In each pole of an 80 A switch a loose conductor joins two fixed contacts whose centres lie 20 mm apart, 10 mm either side of its own centre. It carries a brazed silver-nickel disc, 6 mm across and 1 thick, at each of those points. A moulded carrier 9 mm thick pulls it off through a window 11.3 mm wide at the middle, with a 13.3 mm wide gate for entry. A coil spring of 7 mm outside and 5.2 mm inside diameter presses the middle of its back with 28 N at ON. Steel arc plates leave a space 18.6 mm wide that ends 15.4 mm from the centre. The current density should stay below 3.5 A/mm². With three in each switch, 150,000 are needed a year.

Conductivity decides the material: copper ETP, stamped from 2.5 mm strip and silver plated once the tips are on. At 150,000 a year a progressive die gives the whole shape in one pass.

The waist is 11 mm wide, so it slides in the 11.3 mm window. It is 10 mm long between wider ends of 13 mm, which straddle the 9 mm carrier and keep the bridge centred. The ends still pass the 13.3 mm gate at assembly.

A peg 4.5 mm across is half-sheared 0.8 mm out of the back and centres the spring without another part. It leaves 11 x 2.5 − 4.5 x 0.8 = 23.9 mm², or 3.35 A/mm².

The spring bends the bridge with 14 N x 10 mm = 140 Nmm. Counting only the 6.5 mm of strip beside the peg, that is about 21 MPa, low for copper. The length of 27 mm leaves 0.5 mm beyond each tip and 1.9 mm to the arc plate. Outer corners have R2.

CAD program (CadQuery, mm):

```python
"""Contact bridge. The waist rides in the carrier's window, the half-sheared peg in the spring"""

import cadquery as cq

BAR_T = 2.5
TIP_Y = 10
BRIDGE_L, BRIDGE_W, BRIDGE_WAIST, BRIDGE_R, NOTCH_L, NOTCH_R, PEG_D, PEG_H = 27, 13, 11, 2, 10, 0.4, 4.5, 0.8

notches = (
    cq.Workplane("XY")
    .pushPoints([(-BRIDGE_W / 2, 0), (BRIDGE_W / 2, 0)])
    .rect(BRIDGE_W - BRIDGE_WAIST, NOTCH_L)
    .extrude(BAR_T)
)
bridge = (
    cq.Workplane("XY")
    .rect(BRIDGE_W, BRIDGE_L)
    .extrude(BAR_T)
    .cut(notches)
    .edges("|Z")
    .edges(cq.selectors.BoxSelector((-BRIDGE_W, -TIP_Y, -BAR_T), (BRIDGE_W, TIP_Y, 2 * BAR_T)))
    .fillet(NOTCH_R)
    .edges("|Z and (<Y or >Y)")
    .fillet(BRIDGE_R)
)

peg = cq.Workplane("XY").circle(PEG_D / 2).extrude(-PEG_H)
recess = cq.Workplane("XY", origin=(0, 0, BAR_T)).circle(PEG_D / 2).extrude(-PEG_H)

result = bridge.union(peg).cut(recess)
```
